- Holds a sleeved bundle of two hydraulic hoses and a cable where it crosses over a machine's hood, on its way to a slewing turret.
- Fixed to the front of a horizontal steel guard tube, 25 mm across. Datum: the tube's front face, at the height of its axis.
- The bundle runs parallel to the tube, 28 mm thick, from 41 to 101 mm in front of the datum, with its middle 32 mm up.
- A nylon tie, 7.6 × 1.5 mm, holds the bundle and is cut and renewed at each service.
- Load: allow 100 N in any direction as the turret drags the hoses.
- Outdoors, under falling rubble; no edge may chafe the sleeve.
- 150 needed a year.

The bundle hangs under a small roof, so the steel keeps the rubble off the hoses and the tie only has to pull them up against it. The tie itself crosses the top of the roof, where a stone can cut it: look at it before each day's work, and renew it if it is nicked. One strip of 4 mm S355, 70 mm wide, makes it: a leg on the tube, a roof whose top is 50 mm up, and a lip 118 mm out that turns down 30 mm.

The leg runs to 14 mm below the tube's axis, so it can be welded to the tube above and below the line of contact. The tie goes through a 14 × 5 mm slot just behind the bundle and round the lip in front, and can be renewed without tools beyond a cutter.

Both bends have a 12 mm inside radius, to lie softly against the sleeve, and the cut edges are tumbled. With 100 N at 76 mm the leg bends with 7.6 Nm, about 41 MPa.

The part in CadQuery (millimetres):

```python
"""Hose saddle, in its side view: the origin lies on the tube's front face at the height of its axis, X points forward, Y up, and the width lies along Z."""

import cadquery as cq

SADDLE_L = 118
SADDLE_H = 50
SADDLE_LIP = 30
SADDLE_BEND = 12
HOSE_TIE_X = 42
HOLDER_T = 4

outer_bend = SADDLE_BEND + HOLDER_T

# A bent strip
saddle = (
    cq.Workplane("XY")
    .moveTo(SADDLE_L, SADDLE_H - SADDLE_LIP)
    .lineTo(SADDLE_L, SADDLE_H - outer_bend)
    .tangentArcPoint((-outer_bend, outer_bend))
    .lineTo(outer_bend, SADDLE_H)
    .tangentArcPoint((-outer_bend, -outer_bend))
    .lineTo(0, -14)
    .lineTo(HOLDER_T, -14)
    .lineTo(HOLDER_T, SADDLE_H - outer_bend)
    .tangentArcPoint((SADDLE_BEND, SADDLE_BEND))
    .lineTo(SADDLE_L - outer_bend, SADDLE_H - HOLDER_T)
    .tangentArcPoint((SADDLE_BEND, -SADDLE_BEND))
    .lineTo(SADDLE_L - HOLDER_T, SADDLE_H - SADDLE_LIP)
    .close()
    .extrude(70 / 2, both=True)
)

# Slot for the hose tie
slot = (
    cq.Workplane("XZ", origin=(HOSE_TIE_X - 2.5, SADDLE_H, 0))
    .slot2D(14, 5, 90)
    .extrude(HOLDER_T)
)

result = saddle.cut(slot)
```
